Inside a casting reel's left cover, of 0.8 mm aluminium, a plastic double gear turns on this stud and drives the line guide. The gear has a 3.6 mm bore, is 6.2 mm long, and thrusts on hubs 6.6 mm across; its larger wheel, which starts 1.2 mm from the cover end of the bore, must not rub on the cover. The spool's flange spins 10.5 mm from the cover's inner face. Loads are a few newtons, but the gear also runs during the cast, at 2/7 of the spool's speed, with splashes about. The reel needs one stud, so 30,000 a year.

Thin aluminium gives no hold for a thread, so the stud is riveted: a 3.45 mm tail passes through the cover and is set over outside. A 5 mm shoulder spreads the riveting load on the sheet. It is 0.6 mm high and bears on the gear's hub, which holds the large wheel 1.8 mm off the cover.

The shank is 3.45 mm too, 0.15 mm smaller than the bore, so the plastic runs freely when wet. A bought 2.3 mm clip holds the gear on. Its groove starts 7.0 mm from the cover, which leaves the 6.2 mm gear 0.2 mm of end play. The stud ends at 8.6 mm, 1.9 mm short of the spool.

Stainless 304 rivets well and doesn't rust. The stud is cold headed from wire, and only the clip's groove is cut.

The model, in FreeCAD:

```python
"""Idler stud."""

import FreeCAD as App
import Part
from FreeCAD import Vector

SLIP = 0.05
PLAY = 0.2
SET_H, SET_OVER = 0.5, 0.9  # a riveted head: its height, and how much wider it is than its hole
COVER_T = 0.8
SPINDLE_D = 3.5
SPINDLE_END = 1.6
CLIP_GROOVE = 2.3
CLIP_T = 0.6
SMALL_FACE = 3
IDLER_HUB = 1.2
IDLER_FACE = 2
IDLER_SEAT_D = 5
IDLER_SEAT = 0.6
IDLER_CLIP = IDLER_SEAT + IDLER_HUB + IDLER_FACE + SMALL_FACE + PLAY


def step(d, z0, z1):
    """A round step between two levels."""
    return Part.makeCylinder(d / 2, abs(z1 - z0), Vector(0, 0, min(z0, z1)))


def rivet_end(hole, z, grip):
    """A spigot from the shoulder at z through a sheet, and the head set behind it."""
    spigot = step(hole - SLIP, z, z + grip)
    return spigot.fuse(step(hole + SET_OVER, z + grip, z + grip + SET_H * grip / abs(grip)))


def clip_seat(d, groove):
    """A pivot that ends in a clip's groove."""
    return step(d, 0, groove).multiFuse([
        step(CLIP_GROOVE, groove, groove + SPINDLE_END),
        step(d, groove + CLIP_T + SLIP, groove + SPINDLE_END),
    ])


seat_d = IDLER_SEAT_D
seat = IDLER_SEAT
groove = IDLER_CLIP
sheet = COVER_T

result = (
    rivet_end(SPINDLE_D, 0, -sheet)
    .fuse(step(seat_d, 0, seat))
    .fuse(clip_seat(SPINDLE_D - SLIP, groove))
    .removeSplitter()
)
Part.show(result)
```
